This part holds on to a wearer's thigh by suction and carries a powered leg. Each fits one person; take this thigh as round, 128 mm across.

Heights are from the underside, where a pyramid adapter bolts on. An anchor plate, 64 mm across and 8 mm thick, lies inside with its top at 16 mm; its four 12 mm posts reach down to the underside on a 36 mm square. It is bedded in epoxy, which seals the gaps round the posts, and its threads are blind, so that no air gets in.

Nine pairs of M3-stud electrodes sit 30 deg apart at 103 and 127 mm, with one reference between them. Each has a 7 x 1 mm sealing washer. An amplifier board stands upright on the outer side, 70 mm from the axis and centred at 117 mm, with screws on 53 x 37 mm. A 22 mm suction valve goes low on the outer rear. A cover over the electrode leads and the amplifier (the cuff in the program) reaches from 88 to 148 mm and is held by three screws, 120 deg apart at 144.5 mm. The cable to the leg is tied to the socket low on the outer side, 16 mm up.

Loads: 1,000 N along the thigh and 126 N m of bending. Five a year.

Every wearer needs another shape, so a mould would serve once. I print the socket in PA12, which also lets the seats and pillars grow out of the wall at no extra work. Sintered nylon leaks air, so it is lacquered inside and out.

The wall is 3 mm. Apart from the valve's hole, which its boss stiffens, the smallest section is 31 mm up, where the dome has narrowed to 58 mm outside radius. Bending gives 126 N m / 29,300 mm³ = 4.3 MPa there and the weight adds 0.9 MPa; the slope of the wall brings this to about 6 MPa, still low for nylon. The floor is 16 mm thick, with an 8 mm recess for the anchor plate and clearance holes for its posts.

Each electrode has a flat seat with a recess 0.8 mm deep, which squeezes the 1 mm washer by a fifth. A 30 mm boss carries the valve. Four pillars hold the amplifier, and a ledge round the wall takes the screws of a cover over the leads.

The rim flares from 67 to about 76 mm outside radius, and is cut lower on the side toward the other leg. Square edges there would chafe or cut the skin, so both are rounded to a radius of 1.4 mm, nearly half the wall.

CAD program (FreeCAD, mm):

```python
"""Socket."""

import math

import FreeCAD as App
import Part
from FreeCAD import Vector


def polar(r, angle, at=(0, 0)):
    return at[0] + r * math.cos(math.radians(angle)), at[1] + r * math.sin(math.radians(angle))


ADAPTER_HOLES = [(x, y) for x in (-18, 18) for y in (-18, 18)]  # four-hole adapter, M6 on a 36 mm square
SOCKET_R, SOCKET_WALL, SOCKET_FLOOR, ANCHOR_D, ANCHOR = 67, 3, 16, 64, 8  # floor and anchor plate
SOCKET_DOME = [(35, 0), (48, 12), (58, 31), (64.5, 56), (SOCKET_R, 86)]
SOCKET_BRIM = [(SOCKET_R, 150), (70, 195), (77, 240)]
BRIM_ROUND = 1.4  # on both edges, which bear on the skin; just under half the wall
ANCHOR_POST = 12
VALVE_ANGLE = 60
VALVE_AT = (56.3, 26.5)
VALVE_TILT = 22
VALVE_D = 22
VALVE_BOSS = 30
VALVE_Z = (-2.7, 4)
CUFF_Z = (88, 148)
CUFF_R = 76
CUFF_RIM = 7
CUFF_SCREWS = (30, 150, 270)
MUSCLES, ELECTRODE_Z, ELECTRODE_SEAT = [150 + 30 * k for k in range(9)], (103, 127), (63.5, 67.5)
SEAL_RECESS = (8.5, 0.8)
ELECTRODES = [(a, z) for a in MUSCLES for z in ELECTRODE_Z] + [(285, ELECTRODE_Z[0])]
EMG_Y = 70
EMG_Z = 117
EMG_HOLES = [(x, y) for x in (-26.5, 26.5) for y in (-18.5, 18.5)]
TIE_ANGLE, TIE_R, TIE_Z = 112, 56, 16


def bends(circles):
    """A band runs anticlockwise round circles (x, y, radius). For each: the angle at which it runs on, its sweep, and the ends of the straight that follows."""
    pairs = list(zip(circles, circles[1:] + circles[:1]))
    out = [math.degrees(math.atan2(b[1] - a[1], b[0] - a[0]) - math.acos((a[2] - b[2]) / math.dist(a[:2], b[:2]))) for a, b in pairs]
    for k, (a, b) in enumerate(pairs):
        yield a, out[k - 1], (out[k] - out[k - 1]) % 360, (polar(a[2], out[k], a), polar(b[2], out[k], b))


def wrap(circles):
    """The face inside such a band."""
    edges = []
    for circle, start, sweep, straight in bends(circles):
        edges.append(Part.Arc(*(Vector(*polar(circle[2], start + sweep * t, circle), 0) for t in (0, 0.5, 1))).toShape())
        edges.append(Part.LineSegment(*(Vector(*p, 0) for p in straight)).toShape())
    return Part.Face(Part.Wire(edges))


def polygon(points):
    return Part.Face(Part.makePolygon(points + points[:1]))


def line(a, b):
    return Part.LineSegment(Vector(a[0], 0, a[1]), Vector(b[0], 0, b[1])).toShape()


def spline(points, start, end):
    curve = Part.BSplineCurve()
    curve.interpolate(
        Points=[Vector(r, 0, z) for r, z in points],
        InitialTangent=Vector(start[0], 0, start[1]),
        FinalTangent=Vector(end[0], 0, end[1]),
    )
    return curve.toShape()


def posts(places, d, z0, z1):
    return [Part.makeCylinder(d / 2, z1 - z0, Vector(0, 0, z0)).transformed(p.toMatrix()) for p in places]


def turn(axis, angle):
    return App.Placement(Vector(0, 0, 0), App.Rotation(axis, angle))


def facing(at, angle):
    """A place whose Z points along `angle` in the XY plane."""
    return App.Placement(Vector(*at), App.Rotation(Vector(0, 0, 1), angle)) * turn(Vector(0, 1, 0), 90)


def cuff_section():
    """Round, with a flat pod over the amplifier."""
    return wrap([(0, 0, CUFF_R), (32, 70, 9), (-32, 70, 9)])


VALVE_PLACE = (
    turn(Vector(0, 0, 1), VALVE_ANGLE)
    * App.Placement(Vector(VALVE_AT[0], 0, VALVE_AT[1]), App.Rotation(Vector(0, 1, 0), 90 + VALVE_TILT))
)

inside = [(34, SOCKET_FLOOR), (48, 21)] + [(r - SOCKET_WALL, z) for r, z in SOCKET_DOME[2:]]
brim = [(r - SOCKET_WALL, z) for r, z in SOCKET_BRIM]
outer_wall, inner_wall = [
    [spline(dome, start, (0, 1)), line(dome[-1], rim[0]), spline(rim, (0, 1), (0.2, 1))]
    for dome, start, rim in ((SOCKET_DOME, (1, 0.7), SOCKET_BRIM), (inside, (1, 0), brim))
]
edges = [line(inside[0], (0, SOCKET_FLOOR)), line((0, SOCKET_FLOOR), (0, 0)), line((0, 0), SOCKET_DOME[0])]
edges += outer_wall + [line(SOCKET_BRIM[-1], brim[-1])] + inner_wall[::-1]
part = Part.Face(Part.Wire(edges)).revolve(Vector(0, 0, 0), Vector(0, 0, 1), 360)

# trim line
trim = polygon([Vector(-90, y, z) for y, z in ((-90, 205), (0, 205), (90, 240), (90, 250), (-90, 250))]).extrude(Vector(180, 0, 0))
trim = trim.makeFillet(200, [e for e in trim.Edges if (e.CenterOfMass - Vector(0, 0, 205)).Length < 0.01])
part = part.cut(trim)
part = part.makeFillet(BRIM_ROUND, [e for e in part.Edges if e.CenterOfMass.z > 200 and not isinstance(e.Curve, Part.Line)])  # straight lines only cross the rim

cuff = cuff_section().translated(Vector(0, 0, CUFF_Z[1] - CUFF_RIM)).extrude(Vector(0, 0, CUFF_RIM))
cuff = cuff.cut(Part.makeCylinder(SOCKET_R - 1, CUFF_RIM + 2, Vector(0, 0, CUFF_Z[1] - CUFF_RIM - 1)))
part = part.fuse(cuff)

part = part.fuse(posts([VALVE_PLACE], VALVE_BOSS, *VALVE_Z))
part = part.cut(posts([VALVE_PLACE], VALVE_D + 0.2, VALVE_Z[0] - 12, VALVE_Z[1]))
part = part.cut([Part.makeCylinder((ANCHOR_POST + 0.4) / 2, SOCKET_FLOOR, Vector(x, y, 0)) for x, y in ADAPTER_HOLES])
part = part.cut(Part.makeCylinder((ANCHOR_D + 0.6) / 2, ANCHOR, Vector(0, 0, SOCKET_FLOOR - ANCHOR)))

electrodes = [facing((0, 0, z), a) for a, z in ELECTRODES]
part = part.fuse(posts(electrodes, 11, *ELECTRODE_SEAT))
part = part.cut(posts(electrodes, 3.2, 60, 70))
part = part.cut(posts(electrodes, SEAL_RECESS[0], 60, ELECTRODE_SEAT[0] + SEAL_RECESS[1]))

pillars = [facing((x, EMG_Y, EMG_Z + y), 90) for x, y in EMG_HOLES]
part = part.fuse(posts(pillars, 5.5, -10.2, 0))
part = part.cut(posts(pillars, 1.7, -7, 0))
part = part.cut(posts([facing((0, 0, CUFF_Z[1] - CUFF_RIM / 2), a) for a in CUFF_SCREWS], 1.7, CUFF_R - 8.5, CUFF_R + 1))

bridge = Part.makeBox(7.5, 4, 9, Vector(TIE_R - 7.5, -2, TIE_Z - 4))
bridge = bridge.cut(Part.makeBox(2, 6, 4, Vector(TIE_R - 4, -3, TIE_Z - 2)))
slope = [(TIE_R - 10, TIE_Z - 5), (TIE_R + 1, TIE_Z - 5), (TIE_R + 1, TIE_Z + 6), (TIE_R - 3, TIE_Z + 6)]
bridge = bridge.common(polygon([Vector(x, -3, z) for x, z in slope]).extrude(Vector(0, 6, 0)))
part = part.fuse(bridge.rotated(Vector(0, 0, 0), Vector(0, 0, 1), TIE_ANGLE))

result = part.removeSplitter()
Part.show(result)
```
